- One of two wheels fixed on a common axle under a robot. The other grips the floor. This one must roll true in normal running, but skid when the robot is blocked, so that the pair swivels.
- Vertical load 0.6 N; about 25 N when a hand leans on the robot above the pair.
- It must hold 0.07 N along the floor and let go at roughly 0.2 N.
- Positions along the axle, from its middle: shoulder at 8.9, then an end of 1.6 diameter, knurled to 1.65; tread centre at 12.
- The housing's cheek ends at 8.7 and takes the axle's end thrust on the hub. An outer wall begins at 15.3.
- The housing's slot is 6 wide and centred on the tread.
- The axle runs 10 mm above the floor.
- 200,000 a year, for hard indoor floors.

Skidding at 0.2 N under a load of 0.6 N asks for a friction of about 0.3, so the tread is bare, hard polypropylene with no tyre. The exact value depends on the floor and has to be tested.

The axle's height gives 20 in diameter, and the 6 mm slot leaves 0.5 at each side of a 5 mm tread. The tread is crowned by 0.5: it touches near its middle, so the track stays the same on uneven floors, and it turns on the spot without catching an edge. The mould parts on that crown.

A 1.2 web joins the rim to a 4.6 hub with a 1.55 bore, pressed over the end's 1.65 knurl. The hub reaches 3.1 inward from the centre, up to the shoulder, and runs against the cheek. Outward it reaches only 2.5. The gate sits on that short end, so its scar never rubs.

The model, in build123d:

```python
"""Slip wheel. It has no tyre: its hard tread is the one that skids when the robot is blocked.
z runs outward along the axle from the tread's centre, which lies 12 from the axle's middle."""

from math import radians, tan
from build123d import *

CUT = Mode.SUBTRACT
DRAFT = 1
THIN = 1.2
LEAD = 0.3
GATE_ROOM = 0.6  # a hub's end that carries the gate stands back so far, and takes no thrust
BLEND = 0.4
WHEEL_D = 20
WHEEL_W = 5
WHEEL_HUB_W = 6.2
WHEEL_GATE_Z = WHEEL_HUB_W / 2 - GATE_ROOM
CROWNING = 0.5
END_BORE = 1.55
HUB_D = 4.6


def lean(height, angle=DRAFT):
    return abs(height) * tan(radians(angle))


def turned(profile, at=(0, 0), mode=Mode.ADD):
    """Revolves a profile of (r, z) about an upright axis; a third number rounds that corner."""
    with BuildPart() as solid:
        with BuildSketch(Plane.XZ) as section:
            Polygon(*[p[:2] for p in profile], align=None)
            for r, z, radius in [p for p in profile if len(p) == 3]:
                fillet(section.vertices().sort_by_distance((r, z, 0))[0], radius)
        revolve(axis=Axis.Z)
    add(solid.part.moved(Pos(*at)), mode=mode)


def post(d, z0, z1, at=(0, 0), draft=DRAFT, mode=Mode.ADD):
    """A round post or hole rooted at z0, d across at its tip z1."""
    turned([(0, z0), (d / 2 + lean(z1 - z0, draft), z0), (d / 2, z1), (0, z1)], at, mode)


def bore(d, mouth, end, at=(0, 0), through=False):
    """A straight moulded hole with a lead-in at its mouth, or at both ends."""
    r, step = d / 2, LEAD if end > mouth else -LEAD
    far = [(r, end - step), (r + LEAD, end)] if through else [(r, end)]
    turned([(0, mouth), (r + LEAD, mouth), (r, mouth + step), *far, (0, end)], at, CUT)


def wheel_side(r):
    """Hub, web and the inside of a rim of radius r, on one side of the wheel."""
    return [(0, WHEEL_HUB_W / 2), (HUB_D / 2, WHEEL_HUB_W / 2), (HUB_D / 2 + 0.1, 0.6), (r - 1.3, 0.6), (r - THIN, WHEEL_W / 2)]


def wheel_bore():
    """The hub's long end goes on first and runs against the housing's cheek; the short end carries the gate and faces outward."""
    post(HUB_D + 1, WHEEL_HUB_W / 2, WHEEL_GATE_Z, mode=CUT)
    bore(END_BORE, WHEEL_GATE_Z, -WHEEL_HUB_W / 2, through=True)


def crowned(inside):
    """Revolves a crowned tread; `inside` is the rest of the section's upper half, from the middle plane to the tread's edge."""
    r, w = WHEEL_D / 2, WHEEL_W / 2
    with BuildPart() as wheel:
        with BuildSketch(Plane.XZ) as section:
            with BuildLine():
                Polyline(*inside, (r - CROWNING, w))
                TangentArc((r, 0), (r - CROWNING, w), tangent=(0, 1))
                mirror(about=Plane.XZ)
            make_face()
            fillet([v for v in section.vertices() if abs(v.X - r + CROWNING) < 0.01], BLEND)
        revolve(axis=Axis.Z)
    add(wheel.part)


with BuildPart() as wheel:
    crowned([(0, 0), *wheel_side(WHEEL_D / 2 - CROWNING)])
    wheel_bore()

result = wheel.part
```
